- Hard stop on a robot's arm: it meets a fixed buffer at each end of a joint's travel.
- Datum: the middle of its seat, with x along the motion, y along the joint's radius and z off the seat.
- The seat is 82 x 68 mm. It has M12 threads, 20 mm deep, at x ±20, and two 16 mm dowels at y ±17 that stand 22 mm proud.
- The buffers are 58 x 36 mm and meet the block at x ±38, centred about 25 mm above the seat.
- Load is up to 75 kN along x, from either side: the drive's peak torque plus gravity, at 250 mm radius.
- An 8 mm gauge pin must pass through along y at x 0, z 34, to set the joint's zero.
- Room: a wall passes 50 mm above the seat, and a drum 35 mm from the middle on the inner side.
- After a crash the customer fits a new block on the old dowels.
- 900 a year, plus spares.

A plain block of S235, sawn and milled, is enough, because the dowels and not the block's strength set the limit. It measures 76 x 62 x 45 mm. The 76 mm puts its faces where the buffers meet them, and the other two sizes clear the drum by 4 mm and the wall by 5.

The dowels share 75 kN: 37.5 kN over 201 mm² is 187 MPa in shear, with no help from friction. The load acts 25 mm up and tips the block with 1,900 N m. Two M12 screws of class 12.9 could pull with about 140 kN, but each head bears on only 90 mm², and S235 takes about 490 MPa there, or 44 kN a head. So they are tightened to 40 kN each, with about 80 N m, and hold the block down with 80 kN, 38 mm from the edge, or 3,000 N m. Their heads are sunk 22 mm.

The dowel holes are blind and 24 mm deep, which leaves 2 mm beyond the dowels and keeps them clear of the gauge hole above. A spare has to drop onto dowels already in the arm, so these holes are reamed in a bushed jig to a position of 0.02 mm. They are 16.06 mm wide, because dowels pressed into the arm (m6) measure up to 16.018 mm, and a plain 16 mm hole would be up to 0.018 mm too small to drop on. The 0.042 mm that is left takes up 0.02 mm of error in the spacing of the holes and as much in that of the dowels. The block can sit up to 0.03 mm to either side, which at 250 mm radius turns the joint's zero by less than 0.01 degrees. It can also sit askew, 0.03 mm one way at one dowel and the other way at the other: the gauge pin is then 0.06 mm off where it meets the drum, 35 mm from the middle, and the zero turns by up to 0.02 degrees.

CAD program (FreeCAD, mm):

```python
"""Stop block."""

import FreeCAD as App
import Part
from FreeCAD import Vector

CLEAR = {3: 3.4, 4: 4.5, 5: 5.5, 6: 6.6, 8: 9, 10: 11, 12: 13.5, 16: 17.5, 20: 22}
COUNTERBORE = {4: 8, 5: 10, 6: 11, 8: 15, 10: 18, 12: 20, 16: 26, 20: 40}
ZERO_PIN = 8  # each axis has a pair of reamed holes, which a gauge joins at its zero


def both(size):
    return (-size, size)


def clearance(at, along, size, wall, sunk):
    hole = Part.makeCylinder(CLEAR[size] / 2, wall + 2, at - along, along)
    seat = Part.makeCylinder(COUNTERBORE[size] / 2, sunk + 1, at - along, along)
    return hole.fuse(seat)


def dowel_hole(at, along, d, depth, play=0):
    drilled = d - 0.2 if d < 13 else d - 0.5
    reamed = Part.makeCylinder((d + play) / 2, depth + 4, at - along, along)
    tip = Part.makeCone(drilled / 2, 0, 0.3 * drilled, at + along * (depth + 3), along)
    return reamed.fuse(tip)


DOWEL_LENGTH, DOWEL_HOLD = 40, 18
STOP_BLOCK = (76, 62, 45)
STOP_DOWELS = both(17)
DOWEL_PLAY = 0.06  # in the block's dowel holes, so that a spare drops onto the dowels in the arm
STOP_ZERO = 34
STOP_SCREWS = both(20)
STOP_BLOCK_SUNK = 22


def make_stop_block():
    length, width, height = STOP_BLOCK
    block = Part.makeBox(length, width, height, Vector(-length / 2, -width / 2, 0))
    block = block.makeFillet(4, [e for e in block.Edges if e.BoundBox.ZLength > height / 2])
    for x in STOP_SCREWS:
        block = block.cut(clearance(Vector(x, 0, height), Vector(0, 0, -1), 12, height, STOP_BLOCK_SUNK))
    for y in STOP_DOWELS:
        block = block.cut(dowel_hole(Vector(0, y, 0), Vector(0, 0, 1), 16, DOWEL_LENGTH - DOWEL_HOLD - 1, DOWEL_PLAY))
    zero_hole = Part.makeCylinder(ZERO_PIN / 2, width + 2, Vector(0, width / 2 + 1, STOP_ZERO), Vector(0, -1, 0))
    return block.cut(zero_hole)


result = make_stop_block()
Part.show(result)
```
